- Opens and closes a small gripper: it sits on a micro servo's shaft and moves two jaws in opposite directions, each by a rack that will be cut to suit.
- Each jaw travels 13.5 mm, from wide open until the jaws' pads meet; the servo turns 180 degrees at most.
- Datum: the shaft, which points down, with z = 0 at the top of its spline; the servo's neck ends at z = -0.2. The spline has 21 teeth, is 4.8 mm across and ends at z = -3.4. A 2 mm screw enters it from below.
- The racks lie from z = -7.5 to -1.7. The jaws leave a round space 13.6 mm across.
- Torque: 0.05 N m in use, 0.14 N m if the jaws jam.
- Dry, indoors. 200 a year.

For 13.5 mm in half a turn the pitch radius must be at least 13.5 / π = 4.3 mm. I take 10 teeth of module 1, a radius of 5 mm, so the stroke needs 155 degrees and leaves some for setting. A larger wheel would lose grip: at 5 mm, 0.05 N m gives each jaw 5 N.

So few teeth would be undercut, so the profile is shifted out by 0.3. Stub teeth keep the tips wide enough to print and the wheel to 12.3 mm across. If the jaws jam, 14 N at the tip of a tooth gives about 11 MPa at its root. If one jaw catches alone, its tooth takes the whole 28 N and about 22 MPa, still under half of the 50 MPa or so at which PLA breaks.

The bore is 4.6 mm, slightly under the spline, whose teeth cut their own grooves. The shaft's end seats on a 2 mm floor, and the screw's head is sunk below it.

It is PLA, printed solid in 0.1 mm layers with its teeth on the bed, and the bore is sized with a drill.

The part in CadQuery (millimetres):

```python
"""Pinion."""

import math
import cadquery as cq

M2_HOLE = 2.3
MODULE = 1
PINION_TEETH = 10
PINION_SHIFT = 0.3
ADDENDUM, DEDENDUM = 0.85, 1.1                                    # stub teeth, with tips a bead wide
GEAR_TOP, GEAR_BOTTOM = -1.7, -7.5
SPLINE_TIP = -3.4
PINION_BORE, PINION_TOP = 4.6, -0.5   # the spline's teeth cut their own grooves in it


def polar(r, angle, start=(0, 0)):
    return start[0] + r * math.cos(math.radians(angle)), start[1] + r * math.sin(math.radians(angle))


pitch_r, pressure = MODULE * PINION_TEETH / 2, math.radians(20)
base, tip, root = pitch_r * math.cos(pressure), pitch_r + MODULE * (ADDENDUM + PINION_SHIFT), pitch_r - MODULE * (DEDENDUM - PINION_SHIFT)
involute = lambda r: math.tan(math.acos(base / r)) - math.acos(base / r)
thickness = MODULE * (math.pi / 2 + 2 * PINION_SHIFT * math.tan(pressure))
half = lambda r: math.degrees(thickness / 2 / pitch_r + involute(pitch_r) - involute(r))
radii = [base + (tip - base) * t for t in (0, 0.1, 0.3, 0.6, 1)]
step = 360 / PINION_TEETH

profile = cq.Workplane("XY", origin=(0, 0, GEAR_BOTTOM)).moveTo(*polar(root, -half(base)))
for a in (k * step for k in range(PINION_TEETH)):
    profile = (
        profile
        .lineTo(*polar(base, a - half(base)))
        .spline([polar(r, a - half(r)) for r in radii[1:]], includeCurrent=True)
        .lineTo(*polar(tip, a + half(tip)))
        .spline([polar(r, a + half(r)) for r in radii[-2::-1]], includeCurrent=True)
        .lineTo(*polar(root, a + half(base)))
        .lineTo(*polar(root, a + step - half(base)))
    )

pinion = profile.close().extrude(GEAR_TOP - GEAR_BOTTOM)
pinion = pinion.faces(">Z").workplane().circle(root - 0.1).extrude(PINION_TOP - GEAR_TOP)

# for the SG90's spline, whose end seats on the floor
pinion = pinion.faces(">Z").workplane().hole(PINION_BORE, PINION_TOP - SPLINE_TIP)
pinion = pinion.faces(">Z").edges(cq.selectors.RadiusNthSelector(0)).chamfer(0.3)

pinion = pinion.faces("<Z").workplane().cboreHole(M2_HOLE, 4.4, SPLINE_TIP - 2 - GEAR_BOTTOM, 5)

result = pinion
```
